This is the base of the brush deck on a floor scrubber: two gearmotors stand on it and drive brushes underneath. 300 a year, always wet.

Datum: deck centre on the top face; x rearward, y across, mm.
- Gearmotors at (0,±242.5): from below, the brush hub's Ø50 boss turns in the plate's hole and ends 1 mm under the top face; M8 bolts at x±62, y±137.5 and y±282.5.
- Two 8 mm lifting towers stand on top at y±256, x−180 to −90.
- Lift links run forward from the towers at |y| 260 to 269, and come within about 12 mm of the deck's top near its front edge as it rises.
- Water connectors: Ø20 holes at (−92,±209).
- Side covers rest on top, held by M8 threads at (±218,±385); their outline is x±305, y±548, with the outer corners cut off.
- Loads: deck weight 500 N; a foot on a cover, 500 N at y 450.

The towers hold the deck close to each motor, so the middle is lightly loaded. The hard case is a foot on a cover, 194 mm outside a tower: 500 × 194 = 97,000 N mm. The boss hole leaves 440 mm of the plate's width there, so 4 mm steel gives 1,173 mm³ and 83 MPa. S235 is ample, and coats well after welding.

The plate is laser-cut, with two folds. Front and rear edges turn up 32 mm above the top face, which stiffens the span between the towers and leaves the underside flat over the brushes. These upstands stop at y ±245, short of the links, which would otherwise strike the front one as the deck rises.

Beyond them the plate runs on as flat wings, out to x ±296 and y ±505, inside the covers' outline and with similar cut-off corners. The cover threads are rivet nuts in 11 mm holes, since 4 mm is thin for an M8 thread that is undone often. The boss holes are 64 mm.

The part in CadQuery (millimetres):

```python
"""Deck plate. The brief's datum, the deck's centre on the top face, is at z = 104 here."""

import math
import cadquery as cq

BOTH = (-1, 1)


def sin(degrees):
    return math.sin(math.radians(degrees))


def cos(degrees):
    return math.cos(math.radians(degrees))


def mirrored(half, about=1):
    """The corners of an outline that is symmetric in its first (0) or second (1) coordinate."""
    return [*half, *[(-x, y) if about == 0 else (x, -y) for x, y in half[::-1]]]


SHROUD_Z = 104
CLEAR = {3: 3.4, 4: 4.5, 5: 5.5, 6: 6.6, 8: 9, 10: 11, 20: 21}
RIVET_NUT = {6: (9, 15), 8: (11, 17)}  # outside, which is also the hole's size, and length
PORT_D = 20
BRUSH_Y = 242.5
DECK_T = 4
KNOB_AT = (218, -385)
GUTTER_R = 98
NIPPLE_X, NIPPLE_Y = -GUTTER_R * cos(20), BRUSH_Y - GUTTER_R * sin(20)
GEARBOX_BOLTS = [(u * 62, v) for u in BOTH for v in (40, -105)]

half = 265
height = 34 + DECK_T / 2

# The bent sheet, with its sides turned up
inside = (
    cq.Workplane("XY", origin=(0, 0, SHROUD_Z))
    .box(2 * half - DECK_T, 490, height - DECK_T, centered=(True, True, False))
    .edges("|Y and <Z")
    .fillet(4)
)
channel = (
    cq.Workplane("XY", origin=(0, 0, SHROUD_Z - DECK_T))
    .box(2 * half + DECK_T, 490, height, centered=(True, True, False))
    .edges("|Y and <Z")
    .fillet(4 + DECK_T)
    .cut(inside)
)

# The flat plate, wider at both ends
plate = (
    cq.Workplane("XY", origin=(0, 0, SHROUD_Z - DECK_T))
    .polyline(mirrored(mirrored([(half - 16, -330), (296, -356), (296, -440), (150, -505)], 0)))
    .close()
    .extrude(DECK_T)
    .edges("|Z")
    .filter(lambda e: abs(e.Center().y) < 450)
    .fillet(10)
    .edges("|Z")
    .filter(lambda e: abs(e.Center().y) > 500)
    .fillet(60)
)

deck = (
    channel.union(plate)
    .copyWorkplane(cq.Workplane("XY", origin=(0, 0, SHROUD_Z)))
    .pushPoints([(0, s * BRUSH_Y) for s in BOTH])
    .hole(64)
    .pushPoints([(NIPPLE_X, s * NIPPLE_Y) for s in BOTH])
    .hole(PORT_D)
    .pushPoints([(k * KNOB_AT[0], s * KNOB_AT[1]) for s in BOTH for k in BOTH])
    .hole(RIVET_NUT[8][0])
    .pushPoints([(u, s * (BRUSH_Y + v)) for s in BOTH for u, v in GEARBOX_BOLTS])
    .hole(CLEAR[8])
)

result = deck
```
